The flight controller of a six-rotor drone measures motion, so it must not feel the rotors. It rides with the satellite receiver on a small platform of its own: this part.

Datum: the platform's centre, x forward, y left, mm.

- Below: four soft mounts, 15 across, with M4 studs at (±50, ±55). Each has a stiffness of 3.3 N/mm in every direction.
- On top: the flight controller, 50 × 84, 95 g, centred on (-22, 0), with M3 threads underneath at (-22, ±34).
- Beside it: the receiver, 40 × 72, 45 g, centred on (34, 0), with M3 threads underneath at (34, ±28).

The rotors shake at 30 Hz and their blades at 60 Hz; the arms bend at 19 Hz. The loaded platform should ring at about 40 Hz, clear of all three. Nuts, screws and the mounts' upper plates add about 16 g. Air from a fan passes over it. One an aircraft, 12 a year.

The mass decides here. Four mounts give 13.2 N/mm, and for about 40 Hz they must carry roughly 0.21 kg. Units and hardware weigh 156 g, so the platform itself should weigh some 55 to 65 g.

A plate of 1.5 mm 5052, 126 × 136 mm, comes to 64 g. The whole is then 220 g and rings at √(13,200 / 0.22) / 2π = 39 Hz: twice the arms' 19 Hz, and between rotors and blades. A thicker plate would bring it down towards the rotors' 30 Hz.

That avoids resonance in a hover, but it doesn't keep the rotors out. At peak torque a rotor turns at 2700 rpm, or 45 Hz, and passes 39 Hz on the way, where only the mounts' damping limits the shake. Without damping, the mounts enlarge the 30 Hz shake 1 / (1 - (30 / 39)²) = 2.4 times, and pass 1 / ((60 / 39)² - 1) = 0.73 of the blades' 60 Hz; damping lowers the first and raises the second. To weaken 30 Hz at all, the platform would have to ring below 30 / √2 = 21 Hz, next to the arms' 19 Hz. So the platform alone misses the need, and two measures are asked of others before the first flight. The propellers' designer is asked to have each one balanced to within 0.1 g at a blade's tip, 584 mm out, which leaves it a pull of 0.0001 × 0.584 × (2π × 30)² = 2.1 N at 30 Hz. Whoever sets up the flight controller is asked to let its notch filters follow each rotor's speed, which the motor controllers report, and twice that speed, 30 and 60 Hz here. The filters weaken both in the readings it steers by; the unit itself still shakes. Neither measure changes this plate.

The size follows from the studs, with 13 mm from each to the edges, and both units lie flat on the plate, 11 mm apart. The corners are rounded to 12 mm.

A laser cuts it with all its holes: four of 4.5 mm for the studs, four of 3.4 mm for the units' screws from below, and a 36 mm opening under the flight controller. It needs no bend.

CAD program (CadQuery, mm):

```python
"""Avionics deck."""

import cadquery as cq

CLEAR = {3: 3.4, 4: 4.5, 5: 5.5, 6: 6.6, 8: 8.5, 12: 13.5}
SHEET = 1.5
AVIONICS_SIZE = (126, 136)
DAMPER_PITCH = (100, 110)
AUTOPILOT_X, AUTOPILOT_SIZE, RECEIVER_X, RECEIVER_SIZE = -22, (50, 84, 22), 34, (40, 72, 14)


def unit_holes(size, x=0):
    return [(x, side * (size[1] / 2 - 8)) for side in (-1, 1)]


AVIONICS_HOLES = unit_holes(AUTOPILOT_SIZE, AUTOPILOT_X) + unit_holes(RECEIVER_SIZE, RECEIVER_X)

thickness = SHEET

result = (
    cq.Workplane("XY")
    .rect(*AVIONICS_SIZE)
    .extrude(thickness)
    .edges("|Z")
    .fillet(12)
    .faces(">Z")
    .workplane(origin=(0, 0, 0))
    .rarray(*DAMPER_PITCH, 2, 2)
    .hole(CLEAR[4])
    .pushPoints(AVIONICS_HOLES)
    .hole(CLEAR[3])
    .pushPoints([(AUTOPILOT_X, 0)])
    .hole(36)
)
```
